During launch a satellite's folded panels hang on upright beams, whose tops stand above a deck. The beam carries the panels' load by itself. This piece only steadies its top against the deck, and must follow movements of a few tenths of a millimetre at 5 g. Allow 100 N, in or out.

Set x = 0 at the beam's back face, outward positive, and z = 0 on the deck. The deck offers one M6 thread, upright, at x = -273 mm. The beam has one M6 thread, along x, at z = 240 mm. Both lie in one upright plane. The deck's thermal blanket is cut away for the foot over 36 mm of width, from x = -291 to -234 mm. Four are needed a year.

A rigid strut would draw load away from the beam, so a light strip suits the job better. I cut it from 3.04 mm aluminium sheet, 30 mm wide to fit the gap in the blanket, and bend it twice.

The foot runs 1.6 mm above the deck from x = -285 to -240 mm. From there the strip rises at 41 degrees to the beam, then turns upright and runs 1.6 mm behind its back for the last 45 mm. Each end has one 6.6 mm hole, 12 mm from its edge, and is screwed down on an M6 washer (12 x 1.6 mm) that fills the gap there. The bends have an inside radius of 4 mm.

The tab at the beam is the weak place. 100 N, in or out, act 33 mm from its bend to the screw: up to 3.3 N m at the screw, where the hole leaves 23.4 mm of width and a section modulus of 36 mm3, or about 92 MPa. That is well within what this sheet bears.

The washers let both ends flex either way. Without them the ends could flex only as the beam moves outward. Inward, the bends would bear on the deck and the beam, and the 317 mm between them would act as a straight strut, which bows only at 480 N or more. A movement of 0.3 mm is enough for that, and the beam would then feel at least 370 N, not 100 N.

On washers, about 30 mm of each end is free to bend, with a second moment of area of 70 mm4. 100 N at the beam bend the tab by 0.18 mm. The strip passes 86 N upright to the foot and bends it by 0.16 mm, which moves the top another 0.14 mm. That makes 0.32 mm, so 0.3 mm takes about 100 N, in or out, and the bends stay well clear of deck and beam.

CAD program (build123d, mm):

```python
"""Hold-down stay. From the deck at z = 0 to the beam's back at x = 0, on a washer at each."""

import math
from collections import namedtuple
from build123d import *

PITCH = {2.5: 0.45, 3: 0.5, 4: 0.7, 5: 0.8, 6: 1, 8: 1.25, 10: 1.5, 24: 3}
CLEAR = {2.5: 2.9, 3: 3.4, 4: 4.5, 5: 5.5, 6: 6.6, 8: 9, 10: 10.5}
BRACKET_BEND = 4  # inside radius in sheet to 3 mm
BUS_TOP = 1450
WING_Z = 1290
STAY_T, STAY_W, STAY_RUN, STAY_TAB, STAY_Z = 3.04, 30, 240, 45, 400
STAY_WASHER = 1.6  # M6 washer under each end, so that both can flex either way
BASE = (Align.CENTER, Align.CENTER, Align.MIN)
CUT = Mode.SUBTRACT
UP = (0, 0, 1)
Bore = namedtuple("Bore", "at way d depth kind", defaults=["drill"])  # kind: drill or ream (through), stop or seat (the same, to depth), tap or blind (tapped), spot (milled flat)


def beside(line, t):
    """The line moved t to its left."""
    points = [Vector(*p) for p in line]
    lefts = [Vector(0, 0, 1).cross(b - a).normalized() for a, b in zip(points, points[1:])]
    moved = [p + (m + n) * (t / (1 + m.dot(n))) for p, m, n in zip(points, lefts[:1] + lefts, lefts + lefts[-1:])]
    return [(p.X, p.Y) for p in moved]


def rounded(line, radii):
    """The line with an arc at each corner."""
    points = [Vector(*p) for p in line]
    last = points[0]
    with BuildLine() as path:
        for a, b, c, radius in zip(points, points[1:], points[2:], radii):
            before, after = (b - a).normalized(), (c - b).normalized()
            back = radius * math.tan(math.radians(before.get_angle(after)) / 2)
            Line(last, b - before * back)
            last = b + after * back
            TangentArc(b - before * back, last, tangent=before)
        Line(last, points[-1])
    return path.line


def bent(line, t, radius, plane=Plane.XZ):
    """Section of sheet that lies left of a line, with that inside radius at each corner, or a list of them."""
    far, radii = beside(line, t), radius if isinstance(radius, list) else [radius] * len(line)
    points = [Vector(*p) for p in line]
    left_turns = [(b - a).cross(c - b).Z > 0 for a, b, c in zip(points, points[1:], points[2:])]
    with BuildSketch(plane) as sketch:
        with BuildLine():
            add(rounded(line, [r + t * left for r, left in zip(radii, left_turns)]))
            add(rounded(far, [r + t * (not left) for r, left in zip(radii, left_turns)]))
            Line(line[0], far[0])
            Line(line[-1], far[-1])
        make_face()
    return sketch.sketch


def drill(bores):
    """Cuts holes in the part being built; a blind thread has its tapping drill three pitches deeper."""
    for d, depth, kind in sorted({bore[2:] for bore in bores}):
        with Locations(*[Plane(bore.at, z_dir=bore.way) for bore in bores if bore[2:] == (d, depth, kind)]):
            Cylinder(d / 2, depth, align=BASE, mode=CUT)
            if kind == "blind":
                Cylinder((d - PITCH[d]) / 2, depth + 3 * PITCH[d], align=BASE, mode=CUT)
            elif kind in ("stop", "seat"):
                with Locations((0, 0, depth)):
                    Cone(d / 2, 0, 0.3 * d, align=BASE, mode=CUT)


STAY_TOP = WING_Z + STAY_Z - BUS_TOP
STAY_LINE = [(-STAY_RUN - STAY_TAB, STAY_WASHER), (-STAY_RUN, STAY_WASHER), (-STAY_WASHER, STAY_TOP - STAY_TAB + 12), (-STAY_WASHER, STAY_TOP + 12)]
STAY_BOLT = -STAY_RUN - STAY_TAB + 12

with BuildPart() as stay:
    extrude(bent(STAY_LINE, STAY_T, BRACKET_BEND), STAY_W / 2, both=True)
    drill([Bore((STAY_BOLT, 0, STAY_WASHER), UP, CLEAR[6], STAY_T), Bore((-STAY_WASHER, 0, STAY_TOP), (-1, 0, 0), CLEAR[6], STAY_T)])

result = stay.part
```
